To tension a rubber track, its rear axle is pushed outward along a steel box and clamped there. Design the piece that carries the axle. Datum: the axle's centre, with x along the slide into the box.

- Axle: 20 mm, across the slide, to be locked against turning. Spacers 14.5 mm long fill the rest of the 74 mm between its bearings.
- Box: 46 x 31 mm inside with 2 mm corner radii, its roof 14 mm above the axis. A weld seam runs along its floor. It spans x = 65 to 182.
- Travel: 22 mm out, 8 mm in.
- Two M8 x 20 bolts, with 3 mm washers, clamp through slots in the 2 mm roof, at x = 113 and 163.
- An M10 screw, 45 mm under its head, pushes on the inner end. It passes an 8 mm end plate at x = 182 and a 5 mm locknut.
- Loads at the axle: 3.8 kN into the box, 1.9 kN across.
- Wet and muddy. Yearly need: 400.

Fully out, the axle stands 87 mm from the box's mouth. The 1.9 kN across it makes 165 N m, which is about 30 MPa in a solid 45 x 28 mm bar. Aluminium 6061-T6 carries that easily at 0.6 kg, where steel would weigh about 1.75. It is sawn from flat bar, machined and anodised.

The 45 mm width fits between the spacers and leaves 0.5 mm a side in the box. The 28 mm height reaches the roof and stays 3 mm off the seam. Chamfers of 2.5 mm along the top clear the box's corner radii, and those on the inner end lead it in.

The inner end is at x = 173. Fully in, it stops 1 mm short of the end plate; fully out, the screw's head is still 1 mm off the locknut. The bolts reach 15 mm into threads 19 mm deep, which stay blind. An M6 set screw from the outer end locks the axle.

The part in build123d (millimetres):

```python
"""Slider. x runs along the tensioner from the axle, z up."""

from math import radians, tan
from build123d import *

AXLE_D = 20
SLIDER_W, SLIDER_H, SLIDER_X = 45, 28, (-18, 173)  # 3 above the box's floor, to clear the seam
SLIDER_CHAMFER = 2.5  # clears the box's inner corners, and leads in
CLAMP_BOLTS = (113, 163)
CLAMP_THREAD = 19
PITCH = {3: 0.5, 4: 0.7, 5: 0.8, 6: 1, 8: 1.25, 10: 1.5}
LEAD_IN = 0.5
CUT = Mode.SUBTRACT
ON_BASE = (Align.CENTER, Align.CENTER, Align.MIN)


def barrel(d, z0, z1, mode=Mode.ADD):
    """A cylinder on the Z axis."""
    with Locations((0, 0, z0)):
        Cylinder(d / 2, z1 - z0, align=ON_BASE, mode=mode)


def drill_depth(d, depth):
    """How deep the tap drill's full diameter goes for a blind thread."""
    return depth + 4 * PITCH[d]


def blind_thread(d, depth):
    """A tapped hole down from the present place, with the tap drill's run-out and point."""
    core, floor = round(d - PITCH[d] + 0.01, 1), drill_depth(d, depth)
    barrel(d, -depth, 0, CUT)
    barrel(core, -floor, -depth, CUT)
    with Locations((0, 0, -floor)):
        Cone(0, core / 2, core / 2 / tan(radians(70)), align=(Align.CENTER, Align.CENTER, Align.MAX), mode=CUT)


with BuildPart() as part:
    with Locations((sum(SLIDER_X) / 2, 0, 0)):
        Box(SLIDER_X[1] - SLIDER_X[0], SLIDER_W, SLIDER_H)
    chamfer(part.edges().filter_by(Axis.Z).group_by(Axis.X)[-1], SLIDER_CHAMFER)
    chamfer(part.faces().sort_by(Axis.Z)[-1].edges().sort_by(Axis.X)[1:], SLIDER_CHAMFER)
    with Locations(Rot(90, 0, 0)):
        barrel(AXLE_D, -SLIDER_W, SLIDER_W, CUT)
    chamfer(part.edges().filter_by(GeomType.CIRCLE), LEAD_IN)
    with Locations(*((x, 0, SLIDER_H / 2) for x in CLAMP_BOLTS)):
        blind_thread(8, CLAMP_THREAD)
    with Locations(Rot(0, 90, 0)):
        barrel(6, SLIDER_X[0], 0, CUT)  # for the axle's set screw

result = part.part
```
